This bottle is both the reservoir and the hand pump of a titration burette: squeezed, it drives titrant up a tube at 10 kPa, and on release it must spring back and suck. It takes a full litre below the neck.

Heights are from its base. It is pressed into a cup whose eight ribs lie on a 94 mm circle and reach 32 mm up. A C-shaped clip, 11 mm high with a 25.5 mm bore, snaps round the neck at 183.5 mm, turns there and carries the burette. The rim is at 210 mm. The screw cap has a 28 × 3 mm thread from 3.5 to 9.5 mm below the rim, and a 24 mm plug lip that enters 4 mm. Contents are water, dilute acids and alkalis, and ethanol, at 15 to 30 °C. Yearly need: 5,000.

A wall that a hand can squeeze and that returns by itself points to LDPE, and a hollow body with a narrow neck to blow moulding. LDPE stands all these contents at 30 °C; since ethanol can crack it under lasting strain, as at the cup's ribs, it should be a bottle grade of low melt index. The wall is 1.2 mm; at 10 kPa its hoop stress is only 0.01 × 46.3 / 1.2 = 0.4 MPa.

The body is 95 mm across, so the cup's ribs press into it. It is straight to 112 mm and then closes in one easy arc to the neck, which gives about 1.05 litres. The heel has an 8 mm radius, which leads the bottle between the ribs.

The neck is 26 mm, giving the clip 0.5 mm of grip on the diameter. A 30 mm ledge below and a 29 mm collar above leave 11.1 mm, so the clip turns but cannot slide. The mouth is reamed to 23.5 mm, 5 mm deep, because the plug lip needs a round, smooth bore to seal in.

The model, in FreeCAD:

```python
"""Bottle."""

import math

import FreeCAD as App
import Part
from FreeCAD import Vector

FOOT_D = 137
BOTTLE_D, BOTTLE_H, SHOULDER_Z, LEDGE_Z, LEDGE_D, NECK_D, COLLAR_D = 95, 210, 112, 183.5, 30, 26, 29
SEAM_W, SEAM_H = 0.4, 0.1
BOTTLE_WALL, HEEL_R = 1.2, 8
THREAD_D = 28
THREAD_START = 3.5
NECK_BORE, MOUTH_D, MOUTH_L = 23.2, 23.5, 5  # the blow pin sizes the neck's bore, and its mouth is reamed for the cap's lip
CLIP_H = 11


def bottle_form(top=BOTTLE_H, wall=0):
    """The bottle's outside or, given its wall, the room in it."""
    body, heel, neck, bead = BOTTLE_D / 2 - wall, BOTTLE_D / 2 - HEEL_R, NECK_D / 2, LEDGE_Z + CLIP_H + 0.1
    ledge, land, crest = (LEDGE_D / 2 - wall / 2, LEDGE_Z - wall), BOTTLE_H - THREAD_START, THREAD_D / 2
    if wall:
        finish = [(neck - wall / 2, LEDGE_Z - 0.8 * wall), (NECK_BORE / 2, LEDGE_Z), (NECK_BORE / 2, BOTTLE_H - MOUTH_L), (MOUTH_D / 2, BOTTLE_H - MOUTH_L), (MOUTH_D / 2, top)]
    else:
        finish = [(neck, LEDGE_Z), (neck, bead), (COLLAR_D / 2, bead + 0.1), (COLLAR_D / 2, bead + 1.8), (crest, bead + 2.3), (crest, land), (neck, land + 1), (neck, top)]

    # The heel is a quarter circle
    heel_r = HEEL_R - wall
    heel_mid = Vector(heel + heel_r * math.sin(math.pi / 4), 0, HEEL_R - heel_r * math.cos(math.pi / 4))

    # The shoulder's arc leaves the body upright and ends at the ledge
    dx, dz = body - ledge[0], ledge[1] - SHOULDER_Z
    shoulder_r = (dx**2 + dz**2) / (2 * dx)
    half = math.atan2(dx, dz)
    shoulder_mid = Vector(body - shoulder_r * (1 - math.cos(half)), 0, SHOULDER_Z + shoulder_r * math.sin(half))

    base, heel_start = Vector(0, 0, wall), Vector(heel, 0, wall)
    heel_end, shoulder = Vector(body, 0, HEEL_R), Vector(body, 0, SHOULDER_Z)
    rim = [Vector(x, 0, z) for x, z in [ledge, *finish, (0, top)]]
    edges = [
        Part.LineSegment(base, heel_start).toShape(),  # a flat base
        Part.Arc(heel_start, heel_mid, heel_end).toShape(),
        Part.LineSegment(heel_end, shoulder).toShape(),
        Part.Arc(shoulder, shoulder_mid, rim[0]).toShape(),
        *Part.makePolygon(rim + [base]).Edges,
    ]
    return Part.Face(Part.Wire(edges)).revolve(Vector(0, 0, 0), Vector(0, 0, 1), 360)


# The mould's seam, then the wall
seam = Part.makeBox(SEAM_W, FOOT_D, LEDGE_Z - 2, Vector(-SEAM_W / 2, -FOOT_D / 2, 1))
seam = seam.common(bottle_form(wall=-SEAM_H))
bottle = seam.fuse(bottle_form()).removeSplitter()
bottle = bottle.cut(bottle_form(BOTTLE_H + 1, BOTTLE_WALL)).removeSplitter()

result = bottle
Part.show(result)
```
